Two a year are needed of the upper rear half of a crawling infant robot's torso. From the carpet under the belly (x ahead, z up), the belly shell offers M3 threads at z 78, at x -52, y ±56 and x 46, y ±58. Two more lie on a joint plane rising at 62 degrees through the shoulder axis (x 121, z 165), 23 mm up the slope from that axis and 18 mm either side, each sunk under a round recess 6.9 mm wide and 1.7 mm deep. The shell closes round two 52 mm bearing housings on the axis and a 34 mm square neck plug 34 mm up the slope. Through the inner end of each housing lies a servo 30 mm thick, from 16.5 mm up the slope to 48.5 mm down it, and out to 48.5 mm from the robot's middle; its lugs run 9 mm further at both ends, and their screw heads reach 41.5 mm out. On its outside it carries a board tray on a 28 mm square of screws, centred at x -32, z 116 and tilted 12 degrees up toward the rump. A tether clamp stands at x -85, y -24, z 116 on two screws 16 mm apart, their line turned 32 degrees from the y axis with the left screw ahead, and may be pulled with 80 N. An M4 earth terminal sits at x -68, y -47, z 110. Servo leads pass a 12 mm grommet for 3 mm panels at x 73, z 158.

This half is mostly a carrier, so its curved 3 mm skin grows a flat seat wherever something lands. Printing in PA12 gives all those seats at their own angles in one piece, without a mould.

Four 10 mm posts bring the tray's inserts up to one tilted plane. The clamp gets a block 13 mm deep with two insert holes, since a snag pulls there. The earth terminal has a 12 mm post, 12 mm deep, for a long M4 insert.

Round the grommet's hole an 18 mm spot face on each side leaves exactly 3 mm of wall, whatever the curve does. The six joint screws seat 6 mm above the joint, in wells open to the outside. At the two upper screws, tapered spigots 1.5 mm high drop into the belly and line up the neck. The shoulder rings are bored to 53 mm, 0.5 mm clear of the bearing housings.

CAD program (CadQuery, mm):

```python
"""Back shell."""

import math
import cadquery as cq

TORSO = [  # rump to neck
    (-116, 92, -114, 102, 0, 9, 2), (-112, 83, -108, 109, 0, 25, 2.2), (-102, 69, -97, 113, 0, 41, 2.5), (-85, 49, -80, 115, 0, 55, 2.8),
    (-61, 25, -60, 112, 0, 66, 3), (-35, 7, -39, 108, 0, 72, 3.2), (-5, -1, -18, 104, 0, 73, 3.1), (34, -2, 2, 102, 0, 71, 2.9),
    (72, 10, 22, 105, 0, 66, 2.7), (105, 38, 42, 116, 0, 61, 3), (133, 69, 59, 133, 0, 59, 3), (151, 103, 71, 152, 0, 59, 3),
    (160, 134, 80, 172, 0, 59, 3), (163, 157, 89, 191, 0, 57, 3), (162, 174, 99, 206, 0, 50, 2.9), (157, 189, 107, 215, 0, 34, 2.4)]
TORSO_WALL = 3
PRINT_PLAY = 0.2
SHOULDER = cq.Vector(121, 0, 165)
CHEST_SLOPE = 62  # of the upper spine, the servos and the shells' seam
SERVO_L, SERVO_W, SERVO_H, SERVO_NOSE = 65, 30, 48, 16.5  # 60 kg cm class
LUG_SPAN = 83
LUG_T = 4
LUG_DOWN = 33
SERVO_MID = SERVO_NOSE - SERVO_L / 2
SERVO_TOP = SERVO_H - LUG_DOWN
FRAME_FACE = 33.5
SHOULDER_FACE, SHOULDER_D = 63, 59
HOLDER_D = 52
SEAM_Z = 78
SEAM_SCREWS = [(x, side * y) for x, y in ((-52, 56), (46, 58)) for side in (1, -1)]
NECK_SCREWS = [(23, side * 18) for side in (1, -1)]
BOSS_D, BOSS_SEAT, SPIGOT_D, SPIGOT_H = 10, 6, 6.5, 1.5
NECK_AT = 34
NECK_KEY = 34
INSERT_HOLE = 7.5
GROMMET_AT = (73, 0, 158)
GROMMET_HOLE = 12
GROMMET_D = 16
EARTH_AT, EARTH_PAD, EARTH_T = (-68, -47, 110), 12, 12
UNO_L = 68.6
UNO_AT, UNO_TILT = (-3, -UNO_L / 2, 116.5), math.radians(12)
TRAY_T = 2.5
TRAY_POST = 4
TRAY_SCREWS = [(UNO_L / 2 + a * 14, y) for a in (1, -1) for y in (14, 42)]
TRAY_UNDER = -TRAY_POST - TRAY_T
CLAMP_AT = (-85, -24)
CLAMP_HEADING = math.radians(-32)
CLAMP_FOOT = 116
CLAMP_L = 14
CLAMP_W = 40
CLAMP_BOLTS = (-8, 8)
UP = cq.Vector(math.cos(math.radians(CHEST_SLOPE)), 0, math.sin(math.radians(CHEST_SLOPE)))
BACK = cq.Vector(-UP.z, 0, UP.x)
SEAM = cq.Plane((0, 0, SEAM_Z), (1, 0, 0), (0, 0, 1))
CHEST = cq.Plane(SHOULDER, UP, BACK)
NECK = cq.Plane(SHOULDER + UP * NECK_AT, BACK * -1, UP)
UNO = cq.Plane(UNO_AT, (0, 1, 0), (math.sin(UNO_TILT), 0, math.cos(UNO_TILT)))
GROMMET = cq.Plane(GROMMET_AT, UP, BACK)
CLAMP_BASE = cq.Plane((*CLAMP_AT, CLAMP_FOOT), (math.cos(CLAMP_HEADING), math.sin(CLAMP_HEADING), 0), (0, 0, 1))
EARTH = cq.Plane(EARTH_AT, (0.5, 0.85, 0), (0, 0, 1))


def on_shoulder(side):
    """The plane square to the shoulder's axis, in the robot's middle; its z points outward."""
    return cq.Plane(SHOULDER, UP, (0, side, 0))


def on_spine(along, back):
    p = SHOULDER + UP * along + BACK * back
    return p.x, p.z


def row_at(rows, t):
    """The row at place t, on a smooth curve through the given ones."""
    k = min(max(int(t), 0), len(rows) - 2)
    b, c, s = rows[k], rows[k + 1], t - k
    a = rows[k - 1] if k else [2 * p - q for p, q in zip(b, c)]
    d = rows[k + 2] if k + 2 < len(rows) else [2 * q - p for p, q in zip(b, c)]
    return [q + s * (r - p + s * (2 * p - 5 * q + 4 * r - u + s * (3 * (q - r) + u - p))) / 2 for p, q, r, u in zip(a, b, c, d)]


def inner_row(rows, t, wall):
    """That row, moved inward by a wall."""
    row, step = row_at(rows, t), [q - p for p, q in zip(row_at(rows, t - 0.2), row_at(rows, t + 0.2))]
    under, over, depth = math.hypot(*step[:2]), math.hypot(*step[2:4]), math.dist(row[:2], row[2:4])
    along = ((step[0] + step[2]) * (row[3] - row[1]) - (step[1] + step[3]) * (row[2] - row[0])) / depth / 2
    return [row[0] - wall * step[1] / under, row[1] + wall * step[0] / under, row[2] + wall * step[3] / over, row[3] - wall * step[2] / over,
            row[4], row[5] - wall * abs(along) / math.hypot(along, step[5]), row[6]]


def on_row(row, turn):
    """A point of a row's outline: turn 0 is underneath, a quarter is toward +y."""
    x0, z0, x1, z1, y, half, n = row
    c, s = math.cos(math.tau * turn), math.sin(math.tau * turn)
    r = (abs(c) ** n + abs(s) ** n) ** (-1 / n)
    return cq.Vector((x0 + x1 + (x0 - x1) * r * c) / 2, y + half * r * s, (z0 + z1 + (z0 - z1) * r * c) / 2)


def body(rows, wall=0.0):
    """The smooth solid through the rows; with a wall, the room inside it."""
    outlines = [[on_row(inner_row(rows, k / 2, wall), (i + 0.5) / 24) for i in range(24)] for k in range(2 * len(rows) - 1)]
    wires = [cq.Wire.assembleEdges([cq.Edge.makeSpline(points, periodic=True, parameters=list(range(25)))]) for points in outlines]
    return cq.Workplane(obj=cq.Solid.makeLoft(wires))


def beyond(plane, offset=0, size=600):
    """All that lies on the side of a plane that its z points to."""
    return cq.Workplane(plane).workplane(offset=offset).box(size, size, size, centered=(True, True, False))


def posts(plane, points, d, start, end):
    """Round bars that stand square on a plane."""
    return cq.Workplane(plane).workplane(offset=start).pushPoints(points).circle(d / 2).extrude(end - start)


def rounded(length, width, r):
    return cq.Sketch().rect(length, width).vertices().fillet(r)


def pads():
    """What stands out of the torso's skin: shoulders, tray posts and seats of grommet, clamp and earth terminal."""
    return [*(posts(on_shoulder(side), [(0, 0)], SHOULDER_D, 42, SHOULDER_FACE) for side in (1, -1)),
            posts(UNO, TRAY_SCREWS, BOSS_D, TRAY_UNDER - 12, TRAY_UNDER),
            posts(GROMMET, [(0, 0)], GROMMET_D + 5, -TORSO_WALL - 1, 0),
            posts(EARTH, [(0, 0)], EARTH_PAD, -EARTH_T, 0),
            cq.Workplane(CLAMP_BASE).placeSketch(rounded(CLAMP_L + 2, CLAMP_W - 10, 4)).extrude(-13)]


def torso_shell():
    """Both shells as one, with their bosses and ribs."""
    room = (
        body(TORSO, TORSO_WALL)
        .cut(beyond(NECK, -TORSO_WALL))
        # screw bosses, webbed to the flanks
        .cut(posts(SEAM, SEAM_SCREWS, BOSS_D, -16, 54))
        .cut(cq.Workplane(SEAM).workplane(offset=-16)
             .pushPoints([(x, y + math.copysign(12, y)) for x, y in SEAM_SCREWS]).rect(3, 24).extrude(70))
        .cut(posts(CHEST, NECK_SCREWS, BOSS_D, -60, 60))
    )
    shell = body(TORSO).cut(beyond(NECK)).cut(room)
    for pad in pads():
        shell = shell.union(pad)
    for side in (1, -1):
        shell = shell.cut(posts(on_shoulder(side), [(0, 0)], HOLDER_D + 1, FRAME_FACE - 1, SHOULDER_FACE + 1))
        for length, height in ((LUG_SPAN, LUG_T + 6), (SERVO_L, SERVO_TOP + 2)):  # room for the servo
            shell = shell.cut(
                cq.Workplane(on_shoulder(side)).workplane(offset=FRAME_FACE - 1).center(SERVO_MID, 0)
                .placeSketch(rounded(length + 2, SERVO_W + 2, 2)).extrude(height + 0.5)
            )
    key = rounded(NECK_KEY + 2 * PRINT_PLAY, NECK_KEY + 2 * PRINT_PLAY, 3)
    return shell.cut(cq.Workplane(NECK).workplane(offset=1).placeSketch(key).extrude(-TORSO_WALL - 2))


def back_side():
    """All that lies over the seam: level along the hips, then up the spine through shoulders and neck."""
    knee = (SEAM_Z - SHOULDER.z) / UP.z
    return (
        cq.Workplane("XZ")
        .polyline([(-200, SEAM_Z), on_spine(knee, 0), on_spine(100, 0), (-200, on_spine(100, 0)[1])])
        .close()
        .extrude(100, both=True)
    )


spigot = cq.Solid.makeCone(SPIGOT_D / 2 - 0.3, SPIGOT_D / 2, SPIGOT_H, cq.Vector(0, 0, -SPIGOT_H), cq.Vector(0, 0, 1))

back = torso_shell().intersect(back_side())
for x, y in NECK_SCREWS:
    back = back.union(cq.Workplane(obj=spigot.moved(CHEST.location * cq.Location((x, y, 0)))))
for plane, screws in ((SEAM, SEAM_SCREWS), (CHEST, NECK_SCREWS)):
    back = back.cut(posts(plane, screws, 3.4, -BOSS_SEAT, BOSS_SEAT))
    back = back.cut(posts(plane, screws, 6.4, BOSS_SEAT, BOSS_SEAT + 45))
back = (
    back
    .cut(posts(UNO, TRAY_SCREWS, 4, TRAY_UNDER - INSERT_HOLE, TRAY_UNDER))
    .cut(posts(CLAMP_BASE, [(0, y) for y in CLAMP_BOLTS], 4, -INSERT_HOLE, 0))
    # a spot face on each side leaves the grommet its 3 mm
    .cut(posts(GROMMET, [(0, 0)], GROMMET_HOLE, -6, 6))
    .cut(posts(GROMMET, [(0, 0)], GROMMET_D + 2, 0, 6))
    .cut(posts(GROMMET, [(0, 0)], GROMMET_D + 2, -TORSO_WALL - 6, -TORSO_WALL))
    .cut(posts(EARTH, [(0, 0)], 5, -EARTH_T, 1))
)

result = back
```
